Design the moving block of a screw drive; 200 a year. The screw's axis is the datum, z along it and y toward the back. Two rail blocks, 27 wide and 45.4 long, have their mounting faces at y = -23 and centres at z ±23, each with M3 threads 3.5 deep on a 20 mm square. The nut has a 10.2 mm body and a 22 mm flange with four M3 holes on a 16 mm circle. Two flat arms, 3 mm thick and 31 between centres, lie against the sides; each has M3 screws at z 3 and 20 and 3 mm dowels at z -5 and 27.5, all at y = -18.5. A sensor flag needs M3 at x ±7, z -41. In a stall the arms pass on 250 N at y = -51.5. Rubber stops meet the part at both ends of travel, and must never meet the rail blocks.

Five neighbours must stay in line, so all their faces belong to one milled piece. Aluminium 6061 keeps the moving mass low; the part is tumbled afterwards.

The base is 28 mm wide, which puts the arms 31 apart, and 9 mm thick, so M3 x 12 screws enter the rail blocks by 3 of their 3.5 mm. The two blocks together span 91.4 mm; a length of 92 makes the carriage reach the stops first.

A boss 16 mm long rises to the screw. Its bore is 10.5 mm, so the nut finds the screw's line before its flange is tightened.

The arms' threads and dowel holes lie in the sides at heights between the rail-block screws, so they don't cut into those holes. The dowel holes are 2.98 mm for a press fit.

250 N at 51.5 mm makes 12.9 N m, or 280 N on each rail block at 46 mm spacing.

CAD program (build123d, mm):

```python
"""Carriage."""

import math
from build123d import *

SPINE_FACE = 36
SPINE_T = 6
SPINE_BACK = SPINE_FACE + SPINE_T
ARM_SPAN = 31
ARM_T = 3
AXIS_DEPTH = 77
SLIDER_TOP = 13
SLIDER_HOLES = 20
SLIDER_PITCH = 46
KEYWAY_DEPTH = 1
CARRIAGE_LENGTH = 92
CARRIAGE_T = 9
BOSS_LENGTH = 16
BOSS_RISE = 13
CARRIAGE_WIDTH = ARM_SPAN - ARM_T
CARRIAGE_BASE = SPINE_BACK - KEYWAY_DEPTH + SLIDER_TOP - AXIS_DEPTH
SLIDER_SCREWS = [(x * SLIDER_HOLES / 2, (s * SLIDER_PITCH + z * SLIDER_HOLES) / 2) for s in (-1, 1) for x in (-1, 1) for z in (-1, 1)]
ARM_SCREWS = (3, 20)
ARM_DOWELS = (-5, 27.5)
DOWEL_D = 3
DOWEL_SEAT = 7
NUT_D = 10.2
NUT_CIRCLE = 16
FLAG_AT = -41
FLAG_SCREWS = (-7, 7)
PITCH = {2.5: 0.45, 3: 0.5, 4: 0.7, 5: 0.8, 6: 1, 8: 1.25}
CLEAR = {2.5: 2.9, 3: 3.4, 4: 4.5}
LEAD_IN, PIN_LEAD_IN = 0.5, 0.3
SHORT_THREAD = 7
NUT_THREAD = 8
PIN_GRIP = 0.02
UNDER_TOP = (Align.CENTER, Align.CENTER, Align.MAX)
BACK = Rot(-90, 0, 0)
RIGHT = Rot(0, 90, 0)
LEFT = Rot(0, -90, 0)


def corners(width, length):
    return [(x * width / 2, y * length / 2) for x in (-1, 1) for y in (-1, 1)]


def bore(diameter, depth, lead_in=0.0):
    """A hole down from each current location."""
    Cylinder(diameter / 2, depth, align=UNDER_TOP, mode=Mode.SUBTRACT)
    if lead_in:
        Cone(diameter / 2, diameter / 2 + lead_in, lead_in, align=UNDER_TOP, mode=Mode.SUBTRACT)


def tapped(size, depth):
    """A blind thread, drilled three pitches deeper."""
    bore(size, depth)
    bore(size - PITCH[size], depth + 3 * PITCH[size])


NUT_SCREWS = corners(NUT_CIRCLE / math.sqrt(2), NUT_CIRCLE / math.sqrt(2))
ARM_LINE = CARRIAGE_BASE + CARRIAGE_T / 2

top = CARRIAGE_BASE + CARRIAGE_T
with BuildPart() as carriage:
    with BuildSketch(Plane.XZ.offset(-CARRIAGE_BASE)):
        Rectangle(CARRIAGE_WIDTH, CARRIAGE_LENGTH)
    extrude(amount=-CARRIAGE_T)
    with BuildSketch(Plane.XZ.offset(-top)):
        Rectangle(CARRIAGE_WIDTH, BOSS_LENGTH)
    extrude(amount=top - BOSS_RISE)
    with Locations((0, 0, BOSS_LENGTH / 2)):
        bore(NUT_D + 0.3, BOSS_LENGTH, LEAD_IN)  # the nut finds the screw's line before it is tightened
        with Locations(*NUT_SCREWS):
            tapped(3, NUT_THREAD)
    with Locations(*[Pos(x, top, z) * BACK for x, z in SLIDER_SCREWS]):
        bore(CLEAR[3], CARRIAGE_T)
    with Locations(*[Pos(x, top, FLAG_AT) * BACK for x in FLAG_SCREWS]):
        bore(3, CARRIAGE_T)
    for way, turn in ((-1, LEFT), (1, RIGHT)):
        with Locations(*[Pos(way * CARRIAGE_WIDTH / 2, ARM_LINE, z) * turn for z in ARM_SCREWS]):
            tapped(3, SHORT_THREAD)
        with Locations(*[Pos(way * CARRIAGE_WIDTH / 2, ARM_LINE, z) * turn for z in ARM_DOWELS]):
            bore(DOWEL_D - PIN_GRIP, DOWEL_SEAT, PIN_LEAD_IN)

result = carriage.part
```
